This is the lid of a drive unit's wheel box; it joins the two side plates and holds the suspension guides. 400 a year, indoors.

Datum: the swivel axis, at the lid's underside; x is the direction of travel.
- Side plates: 15 mm thick, inner faces at y ±93.5. Each has a tongue 94 mm long and 2 mm high at mid-length, and M5 threads at x ±65 and ±95, y ±101.
- Four guide bushes at x ±84, y ±55: spigot 29.94 mm, 4 mm long, four M4 screws on 31 x 22 mm. A 16 mm post passes through each and leans up to 2 degrees.
- An encoder 40 mm across dips in at x 82.5.
- Four leads rise in the middle with a slack loop, toward a 55 mm bore above.

Under load the tongues press inward with 2.6 kN a side. At rebound, 31 mm spring seats push up round each post with 544 N.

The lid is mostly holes in a flat plate, so it is laser cut from 6 mm S355, then drilled, tapped and bored. It measures 226 x 212 mm.

The side thrust decides the edges. Each long side has a notch 95 mm long for the tongue. Only a pad 72 mm long in it is milled, to 0.05 mm from the side plate, so the plate leans hardly at all before it bears. After the edge chamfers the contact is about 1 mm high: 2600 N on 72 mm² is 36 MPa.

Each bush has a 30 mm seat bored 4 mm deep. The 2 mm floor left under it has a 20 mm hole, which clears the leaning post and still gives the spring seat a stop.

An 82 mm hole gives the leads' loop room, and a 44 mm one clears the encoder by 2 mm. Both faces have 0.5 mm chamfers, as leads and hands touch these edges.

CAD program (build123d, mm):

```python
"""Deck."""

from build123d import *

CLEAR = {3: 3.4, 4: 4.5, 5: 5.5, 6: 6.6}
LEAD_IN = 0.5
SIDE_Y = 108.5
SIDE_T = 15
TONGUE_L = 94
INNER_Y = SIDE_Y - SIDE_T
EDGE_Y = SIDE_Y - SIDE_T / 2
DECK_L, DECK_W, DECK_T, DECK_CORNER_R = 226, 212, 6, 6
DECK_HOLE_D, DECK_WELL_D, DECK_NOTCH_GAP = 82, 44, 0.5
DECK_PAD_L, DECK_PAD_Y = 72, INNER_Y - 0.05
DECK_SCREW_X = (-95, -65, 65, 95)
POST_X = 84
POST_Y = 55
BUSH_HOLES = (31, 22)
BUSH_D = 30
BUSH_SPIGOT_L = 4
DECK_POST_HOLE_D = 20
RING_M = 1.25
RING_TEETH = 110
PICKUP_TEETH = 22
ENCODER_X = RING_M * (RING_TEETH + PICKUP_TEETH) / 2
POSTS = [(x, y) for x in (-POST_X, POST_X) for y in (-POST_Y, POST_Y)]
BUSH_SCREWS = [(x + i * BUSH_HOLES[0] / 2, y + j * BUSH_HOLES[1] / 2) for x, y in POSTS for i in (-1, 1) for j in (-1, 1)]
DECK_SCREWS = [(x, y) for y in (-EDGE_Y, EDGE_Y) for x in DECK_SCREW_X]
DOWN = (Align.CENTER, Align.CENTER, Align.MAX)


def drilled(d, depth):
    """A blind hole, down from each current location."""
    Cylinder(d / 2, depth, align=DOWN, mode=Mode.SUBTRACT)


def lead_in(d, size=LEAD_IN):
    Cone(d / 2, d / 2 + size, size, align=DOWN, mode=Mode.SUBTRACT)


def above(places, z):
    return Locations(*[Location((x, y, z)) for x, y in places])


def deck_outline(stock=0):
    """Under load the side plates lean inward, with their tongues against the two pads."""
    with BuildSketch() as sketch:
        RectangleRounded(DECK_L, DECK_W, DECK_CORNER_R)
        with Locations((0, -EDGE_Y), (0, EDGE_Y)):
            Rectangle(TONGUE_L + 2 * DECK_NOTCH_GAP, SIDE_T + 2 * DECK_NOTCH_GAP, mode=Mode.SUBTRACT)
        Rectangle(DECK_PAD_L, 2 * (DECK_PAD_Y + stock))
        Circle(DECK_HOLE_D / 2, mode=Mode.SUBTRACT)
        with Locations((ENCODER_X, 0)):
            Circle(DECK_WELL_D / 2, mode=Mode.SUBTRACT)
    return sketch.sketch


with BuildPart() as deck:
    extrude(deck_outline(), DECK_T)
    chamfer(deck.edges().filter_by(Plane.XY), LEAD_IN)
    with above(POSTS, DECK_T):
        Hole(DECK_POST_HOLE_D / 2)
        drilled(BUSH_D, BUSH_SPIGOT_L)
        lead_in(BUSH_D)
    with Locations(*BUSH_SCREWS):
        Hole(4 / 2)
    with Locations(*DECK_SCREWS):
        Hole(CLEAR[5] / 2)

result = deck.part
```
